Design the cover for the electronics opening in the front deck of a simulator base. Positions are in mm: x runs rearward from the machine's datum, y sideways from its centre line.

The deck is flat 2.28 mm steel. Its front edge is at x = -548, where it is 136 wide, and it widens by 22° on each side. The well begins at x = -171. The opening's corners are at (-505, ±40), (-285, ±129), (-240, ±96) and (-216, ±76). M4 nuts are already pressed into the deck at (-522, ±50), (-277, ±149) and (-224, ±108).

The cover keeps fingers out and the fan's air in, and it must be earthed through its fixings. Staff take it off for service, indoors. Pieces over 300 mm don't fit our tumbler, and hands will touch the edges. One a machine, 100 a year.

A flat plate is enough, since the deck around the opening is flat and supports the rim. I cut it by laser from 1.52 mm DC01, with no folds.

The outline follows the ring of nuts rather than the opening. Its six corners at (-538, ±60), (-274, ±166) and (-206, ±112) leave about 14 to 15 mm from each screw to the nearest edge. They also cover the opening all round, by 10 mm at the rear and 33 mm at the front. Corners are rounded to 5 mm.

Six 4.5 mm holes give the M4 screws 0.5 mm of play. The seats under their heads stay free of paint, so that the screws earth the plate.

At about 330 mm each way the lid is too large to tumble. Its outline therefore has a 0.3 mm break on both faces, brushed by hand before coating. The small screw holes stay square.

The model, in CadQuery:

```python
"""Lid."""

import cadquery as cq

COVER = 1.52
CLEAR = {3: 3.4, 4: 4.5, 5: 5.5, 6: 6.6, 8: 9}
EDGE_BREAK = 0.3  # on sheet pieces too large to tumble; smaller holes stay square for clinch nuts, studs and small screws
LID = [(-538, 60), (-274, 166), (-206, 112)]
LID_SCREWS = [(-522, 50), (-277, 149), (-224, 108)]
COVER_CORNER = 5


def symmetric(points):
    return [*((x, -y) for x, y in points), *reversed(points)]


def cover_plate(points):
    return cq.Workplane("XY").polyline(points).close().extrude(COVER).edges("|Z").fillet(COVER_CORNER)


def break_edges(sheet):
    """Breaks the outline of a sheet piece on both faces, as brushing does before the coat."""
    return sheet.faces("|Z").edges().chamfer(EDGE_BREAK)


def make_lid():
    return (
        break_edges(cover_plate(symmetric(LID)))
        .faces(">Z")
        .workplane(origin=(0, 0, COVER))
        .pushPoints(symmetric(LID_SCREWS))
        .hole(CLEAR[4])
    )


result = make_lid()
```
